A small guided cart stands on four rockers, and this bracket ties one rocker's pivot to the cart's flat 3 mm floor plate. The 10 mm pivot pin lies across the cart, 18 mm above the plate. It is 9.96 mm thick, but 10.04 mm under its head, where it is pressed into one side of the bracket. The rocker's hub with its bush flanges is 94 mm long and needs 0.5 mm of play at each end. Round the pin the rocker reaches 14 mm, with two 4 mm cheeks measuring 84 mm over their outsides and a 5 mm plate 13 to 18 mm to one side of the middle. Ribs on the floor leave 25 mm on one side of the pin's axis and 31 mm on the other. The pin brings up to 470 N upward and 80 N fore and aft. The rocker is fitted to the bracket first, and then covers it from above. Yearly need: 1,200, for dry indoor use.

A U-shaped channel holds the pin at both ends and is one laser blank with two bends, in 3 mm S235, zinc plated. Inside it is 95 mm wide: the 94 mm hub plus 0.5 mm at each end. It is 40 mm long, so it stays inside the nearer rib by 5 mm.

The rocker comes down to 18 − 14 = 4 mm above the floor. The 3 mm base leaves 1 mm under it, so no screw head or nut can lie in its path. Four pressed-in M5 nuts, on 66 x 20 mm, sit just inside the cheeks, and the screws come from below, where they can still be reached.

The pin holes are drilled and reamed to 10 H7 in line through both legs after bending, since holes cut in the flat would carry the bends' errors. A drill alone can cut wider than the pin's 10.04 mm seat, which would then be loose. Even with the whole 470 N on one leg, its hole bears only 470 / (10 × 3) = 16 MPa.

The part in FreeCAD (millimetres):

```python
"""Clevis. Stands on z = 0; the pin lies along x."""

import FreeCAD as App
import Part
from FreeCAD import Vector

CLEARANCE = 28
PLATE_T = 3
FLOOR_TOP = CLEARANCE + PLATE_T
CLINCH = {4: (5.4, 7.9, 2), 5: (6.4, 8.7, 2), 6: (8.7, 11, 4)}  # self-clinching nuts: hole, body, height
CASTOR_X = 138
MOTOR_X = 120
PIVOT_Z = 49
CASTOR_ARM_W = 84
CLEVIS_L, CLEVIS_PLAY, CLEVIS_SCREWS, CLEVIS_MID = 40, 0.5, (66, 20), CASTOR_X - MOTOR_X
BOSS_END = 4
BOSS_FROM, BOSS_TO = CLEVIS_MID - CASTOR_ARM_W / 2 - BOSS_END, CLEVIS_MID + CASTOR_ARM_W / 2 + BOSS_END
PIN_D = 10
BUSH_T = 1
CLEVIS_W = BOSS_TO - BOSS_FROM + 2 * (BUSH_T + CLEVIS_PLAY + PLATE_T)


def trough(width, length, height, z, radius):
    """A block from z up, with its two lower edges along y rounded."""
    block = Part.makeBox(width, length, height, Vector(-width / 2, -length / 2, z))
    lower = [e for e in block.Edges if abs(e.CenterOfMass.z - z) < 0.01 and e.BoundBox.XLength < 0.01]
    return block.makeFillet(radius, lower)


def channel(width, length, legs, t):
    """A U that stands on its back at z = 0, bent at a radius of t; outside sizes."""
    return trough(width, length, legs, 0, 2 * t).cut(trough(width - 2 * t, length, legs, t, t))


pin_z = PIVOT_Z - FLOOR_TOP
top = pin_z + CLEVIS_L / 2
clevis = channel(CLEVIS_W, CLEVIS_L, top, PLATE_T)
corners = [
    e for e in clevis.Edges
    if abs(e.CenterOfMass.z - top) < 0.01 and abs(abs(e.CenterOfMass.y) - CLEVIS_L / 2) < 0.01
]
clevis = clevis.makeFillet(12, corners)

holes = [
    Part.makeCylinder(CLINCH[5][0] / 2, PLATE_T + 2, Vector(x, y, -1))
    for x in (-CLEVIS_SCREWS[0] / 2, CLEVIS_SCREWS[0] / 2)
    for y in (-CLEVIS_SCREWS[1] / 2, CLEVIS_SCREWS[1] / 2)
]
holes.append(Part.makeCylinder(PIN_D / 2, CLEVIS_W + 2, Vector(-CLEVIS_W / 2 - 1, 0, pin_z), Vector(1, 0, 0)))

result = clevis.cut(holes)
Part.show(result)
```
